Design the wiper that keeps chips and dust out of a carriage's end as it runs along its rail at up to 2.5 m/s. Heights are from the bed, widths from the centreline.

- Rail half-widths: 7.5 mm to height 3.5; 5 mm from 6 to 9.35; 7.5 mm from 10.3 to 13.8; 5.3 mm at the top, 15 mm high. Four grooves of 1.545 mm radius are centred 7.43 mm out at 9.67 and 14.73 mm.
- It is bonded to a 0.6 mm steel plate, 31.8 mm wide, from height 4.9 to 23.4 mm, lying on a cap 33 mm wide, from 4.3 to 24 mm.
- M2 heads 4 mm across, 11.5 mm out at 12.2 mm, and an M4 head 6 mm across at 20 mm on the centreline, must bear on the plate.
- A side seal's lip meets it at each lower corner, from 6.35 mm out, heights 4.4 to 4.7 mm.
- Up to 6 mm along the rail.
- Grease, 70 °C; 100,000 a year.

The wiper has to follow every face of the rail above the foot's straight sides, grooves included, so its edge copies that section with 0.2 mm of interference. NBR withstands the grease. It is moulded onto the steel plate, which keeps the edge in place.

The flat part is 1.5 mm thick and clears the rail by 0.4 mm. From it a lip projects another 1.5 mm and narrows toward the rail, from about 1.2 mm thick at its root to 0.55 mm at the tip, away from the grooves. Except at the lower corners only the tip rubs, which limits drag, and it points outward to push dirt ahead.

A sill 0.35 mm thick in each lower corner carries the side seal's line on to the wiping edge. Openings of 4.2 and 6.2 mm let the fastener heads reach the plate with 0.1 mm of clearance all round. The outline stands 0.1 mm inside the cap's, with outer edges rounded to 0.5 mm.

CAD program (CadQuery, mm):

```python
"""End seal. The face that lies on the cap is at X = 0."""

from math import sqrt
import cadquery as cq

RAIL_W = 15
RAIL_H = 15
CROWN_W, WAIST_W = 10.6, 10
FOOT_H = 3.5
SHOULDER_Z = FOOT_H + (RAIL_W - WAIST_W) / 2  # the foot rises to the waist at 45 degrees
WAIST_TOP, RIDGE_LOW, RIDGE_HIGH = 9.35, 10.3, 13.8
BALL_D = 3
BALL_Y, ROWS_Z, ROW_PITCH = 7.4, 12.2, 5  # centres of the loaded balls
GROOVE_R = 0.515 * BALL_D  # the balls touch both grooves; their grade sets the preload
GROOVE_SHIFT = (GROOVE_R - BALL_D / 2) / sqrt(2)  # puts the contacts at 45 degrees
BLOCK_BOTTOM = 4.3
SCREW_Y = 11.5
SCREW_HEAD_D = 4
SCREW_HOLE_D = 2.4
CAP_W = 33
CAP_TOP = 24
CAP_CHAMFER = 1
PORT_Z = 20
STRIP_W = 2
SKIRT_Y = 6.35
SEAL_T, SEAL_INSET, SEAL_ROUND = 1.5, 0.1, 0.5
LIP_L, LIP_ROOT, LIP_TIP = 1.5, 1.6, 0.35
LIP_GRIP, LIP_RELIEF = 0.2, 0.4  # into the rail at the tip, clear of it behind
SILL_T = 0.35  # closes the corner between the lips of end seal and side seal
PLATE_T, PLATE_INSET, PLATE_GAP, PLATE_R = 0.6, 0.6, 1, 0.5
PLUG_HEAD_D = 6
PLUG_HOLE_D = 4.5
HEAD_GAP = 0.1  # between a head and the rubber round it
SEAL_BOTTOM = BLOCK_BOTTOM + SEAL_INSET
SIDES = (1, -1)
ROWS = [(side, row) for side in SIDES for row in SIDES]


def four(y, rise):
    """A place in the section for each of the rail's four grooves."""
    return [(side * y, ROWS_Z + row * rise) for side, row in ROWS]


def pair(y, z):
    return [(side * y, z) for side in SIDES]


RAIL_GROOVES = four(BALL_Y + GROOVE_SHIFT, ROW_PITCH / 2 + GROOVE_SHIFT)


def symmetric(*half):
    """The corners of an outline, from those of its +Y half, bottom to top."""
    return [*half, *[(-y, z) for y, z in reversed(half)]]


def rail_outline(x, grow, grooves=True):
    """The rail's section above its underside, grown all round, as a wire at x."""
    corners = symmetric((RAIL_W / 2, 0), (RAIL_W / 2, FOOT_H), (WAIST_W / 2, SHOULDER_Z), (WAIST_W / 2, WAIST_TOP),
                        (RAIL_W / 2, RIDGE_LOW), (RAIL_W / 2, RIDGE_HIGH), (CROWN_W / 2, RAIL_H))
    section = cq.Sketch().polygon([*corners, corners[0]])
    if grooves:
        section = section.push(RAIL_GROOVES).circle(GROOVE_R, mode="s").reset().clean()
    outline = section.faces().val().outerWire().offset2D(grow, "intersection")[0]
    return outline.moved(cq.Workplane("YZ", origin=(x, 0, 0)).plane.location)


def rail_loft(*sections, grooves=True):
    """A ruled body through the rail's outline, from pairs of x and growth."""
    wires = [rail_outline(x, grow, grooves) for x, grow in sections]
    return cq.Workplane(obj=cq.Solid.makeLoft(wires, True))


def make_cap_slab(thickness, inset):
    return (
        cq.Workplane("YZ", origin=(0, 0, (CAP_TOP + BLOCK_BOTTOM) / 2))
        .rect(CAP_W - 2 * inset, CAP_TOP - BLOCK_BOTTOM - 2 * inset)
        .extrude(thickness)
        .edges("|X")
        .chamfer(CAP_CHAMFER)
    )


def make_pins(screw_d, plug_d, length):
    """Round bodies at the two screws and the port."""
    screws = cq.Workplane("YZ").pushPoints(pair(SCREW_Y, ROWS_Z)).circle(screw_d / 2).extrude(length)
    plug = cq.Workplane("YZ").center(0, PORT_Z).circle(plug_d / 2).extrude(length)
    return screws.union(plug)


def make_seal_plate():
    rail = cq.Workplane("YZ").add(rail_outline(0, PLATE_GAP, grooves=False)).toPending().extrude(PLATE_T)
    return (
        make_cap_slab(PLATE_T, PLATE_INSET)
        .cut(rail)
        .edges("|X")
        .fillet(PLATE_R)
        .cut(make_pins(SCREW_HOLE_D, PLUG_HOLE_D, PLATE_T))
    )


def seal_opening():
    """The room for the rail in the end seal; it narrows to the wiping edge."""
    opening = rail_loft((0, LIP_RELIEF), (SEAL_T, LIP_RELIEF), (SEAL_T + LIP_L, -LIP_GRIP))
    # a sill at each side carries the side seal's lip on to the wiping edge
    sills = (
        cq.Workplane("YZ")
        .pushPoints(pair(SKIRT_Y + STRIP_W / 2, SEAL_BOTTOM + SILL_T / 2))
        .rect(STRIP_W, SILL_T)
        .extrude(SEAL_T + LIP_L)
    )
    return opening.cut(sills)


lip = rail_loft((SEAL_T - SEAL_ROUND, LIP_ROOT), (SEAL_T, LIP_ROOT), (SEAL_T + LIP_L, LIP_TIP), grooves=False)
below = cq.Workplane("XY", origin=(0, 0, SEAL_BOTTOM)).rect(2 * CAP_W, 2 * CAP_W).extrude(-2 * SEAL_BOTTOM)

seal = (
    make_cap_slab(SEAL_T, SEAL_INSET)
    .faces(">X")
    .edges()
    .fillet(SEAL_ROUND)
    .union(lip)
    .cut(below)
    .cut(seal_opening())
    # the heads bear on the plate
    .cut(make_pins(SCREW_HEAD_D + 2 * HEAD_GAP, PLUG_HEAD_D + 2 * HEAD_GAP, SEAL_T + LIP_L))
    .cut(make_seal_plate())
)

result = seal
```
